- Locates one hand-loaded semiconductor carrier on a robot's shelf, so that it can't slide and its tag is read.
- Carrier: 10 kg, flat base of 355 × 235 mm, tag in the middle. Operators lower it without seeing its edges.
- Datum: centre of the tag reader, on the shelf's top face; x is the carrier's long side.
- The reader's head is 36 mm across and 4 mm high. The carrier must not touch it.
- The shelf is 3 mm thick, with M4 nuts at (±190, ±100).
- Neighbours leave 440 × 296 mm around the reader.
- Static charge must drain slowly from carrier to shelf. No particles; wiped with alcohol; 10 °C of temperature change.
- Four per robot, 240 a year.

The carrier needs a shallow nest that guides it, drains its charge and doesn't shed. Dissipative acetal does all three: it slides well, wears little and stands alcohol. 240 a year of a flat shape suits routing from sheet, in one set-up from above.

The tray is 400 × 280 × 10 mm. A pocket of 360 × 240 mm, 4 mm deep, leaves 2.5 mm along the carrier's sides and a 20 mm rim. That depth stops sliding, yet the operator lifts the carrier over it easily. A 2 mm chamfer along the pocket's edge leads the base in.

The pocket's corners have a 3 mm radius, for a 6 mm cutter, which leaves a square-cornered base 2.3 mm at each corner. With the 10 mm radius of the tray's outer corners, the pocket would overlap such a base by 0.6 mm, and it would hang on the chamfer 2.6 mm above the floor.

The floor left under the carrier is 6 mm thick, so the base passes 2 mm above the 4 mm reader head. A 40 mm hole gives the head 2 mm all round.

Four M4 screws through the short sides' rims hold it, outside the carrier's footprint. Their holes are 5.5 mm, because acetal grows about 0.4 mm over 380 mm in 10 °C. The screws also lead charge to the shelf.

The model, in OpenSCAD:

```openscad
// Carrier tray.

$fn = 96;

BOTH = [1, -1];  // left then right, or rear then front
ENDS = [-1, 1];  // front then rear
CLEAR = 5.5;  // M5
TRAY_SIZE = [400, 280, 10];
TRAY_RIM = 20;
TRAY_POCKET = 4;
TRAY_R = 10;
TRAY_POCKET_R = 3;  // clears a square-cornered carrier
TRAY_LEAD = 2;
READER_D = 30;
TRAY_SCREWS = [for (e = ENDS, s = BOTH) [s * (TRAY_SIZE[0] - TRAY_RIM) / 2, e * 100]];
eps = 0.01;

module at_corners(length, width, r) {
    for (x = [-1, 1], y = [-1, 1])
        translate([x * (length / 2 - r), y * (width / 2 - r)])
            children();
}

module rounded_rectangle(length, width, r) {
    hull()
        at_corners(length, width, r)
            circle(r);
}

module cut_circles(spots, d) {
    for (p = spots)
        translate(p)
            circle(d = d);
}

module pocket(length, width, high) {
    translate([0, 0, high - TRAY_POCKET])
        linear_extrude(TRAY_POCKET + eps)
            rounded_rectangle(length, width, TRAY_POCKET_R);

    // leads the carrier in
    translate([0, 0, high - TRAY_LEAD])
        hull()
            at_corners(length, width, TRAY_POCKET_R)
                cylinder(h = TRAY_LEAD + eps, r1 = TRAY_POCKET_R, r2 = TRAY_POCKET_R + TRAY_LEAD + eps);
}

module carrier_tray() {
    length = TRAY_SIZE[0];
    width = TRAY_SIZE[1];
    high = TRAY_SIZE[2];

    difference() {
        linear_extrude(high)
            difference() {
                rounded_rectangle(length, width, TRAY_R);
                cut_circles([[0, 0]], READER_D + 10);
                cut_circles(TRAY_SCREWS, CLEAR);
            }
        pocket(length - 2 * TRAY_RIM, width - 2 * TRAY_RIM, high);
    }
}

carrier_tray();
```
